On a bench, a wafer cassette lies on the rear edges of its two end plates. One end has to be raised so that the upright wafers lean 3 to 6° on their shelves. This part raises it.

- It goes on the rear edge of the top plate, which is 5 mm thick and 164 mm long there.
- That plate has three countersunk holes for M3 × 10 screws, in the middle and 56 mm either side, 5 mm in from the edge. The heads are on the outer face.
- On the inner face, two bars start 9.3 mm in from the edge.
- At the other end, the base plate's outer edge stands on the bench, 276 mm from the top plate's inner face.
- Nothing may stand out past the top plate's outer face.
- It carries half of 14 kg, and sees 550 °C.
- Yearly need: 100.

The weight should not hang on three M3 screws, so the part is stepped: the plate's edge stands on the step, and the screws only keep it there. A 5 mm lip goes behind the plate, 8.5 mm deep, which just clears the two bars. It is tapped through for the screws.

Beyond the edge the foot is 10 mm thick, flush with the plate's outer face, and reaches 24 mm. The line where it touches the bench is 274.5 mm from the other end's, so the lean is 24 / 274.5, or 5°.

The bench side has 4 mm rounds, so it stands on a smooth line and doesn't scratch. It is milled from 303 flat bar, 146 mm long, with open steps that an ordinary cutter reaches and a bath rinses.

The model, in CadQuery:

```python
"""Foot. The top plate's rear edge stands on the step at y = 0."""

from math import cos, radians, tan
import cadquery as cq

SPAN = 271
EDGE = 0.5
PLATE_T = 5
LEAN = 5
FOOT_L, FOOT_T, FOOT_LIP, FOOT_R, FOOT_CORNER = 146, 10, 8.5, 4, 1.5
FOOT_SCREWS, FOOT_SCREW_Y = (-56, 0, 56), 5
FOOT_DROP = (SPAN + 2 * PLATE_T - FOOT_T + FOOT_R - EDGE) * tan(radians(LEAN)) + FOOT_R * (1 - 1 / cos(radians(LEAN)))

outline = (
    cq.Workplane("XY")
    .box(FOOT_L, FOOT_LIP + FOOT_DROP, 2 * FOOT_T)
    .edges("|Z")
    .fillet(FOOT_CORNER)
    .translate((0, (FOOT_LIP - FOOT_DROP) / 2, 0))
)

section = (
    cq.Workplane("YZ")
    .polyline([
        (-FOOT_DROP, PLATE_T - FOOT_T),
        (FOOT_LIP, PLATE_T - FOOT_T),
        (FOOT_LIP, 0),
        (0, 0),
        (0, PLATE_T),
        (-FOOT_DROP, PLATE_T),
    ])
    .close()
    .extrude(FOOT_L / 2, both=True)
    .faces("<Y")
    .edges("|X")
    .fillet(FOOT_R)
)

foot = (
    outline.intersect(section)
    .pushPoints([(x, FOOT_SCREW_Y) for x in FOOT_SCREWS])
    .hole(3)
)

result = foot
```
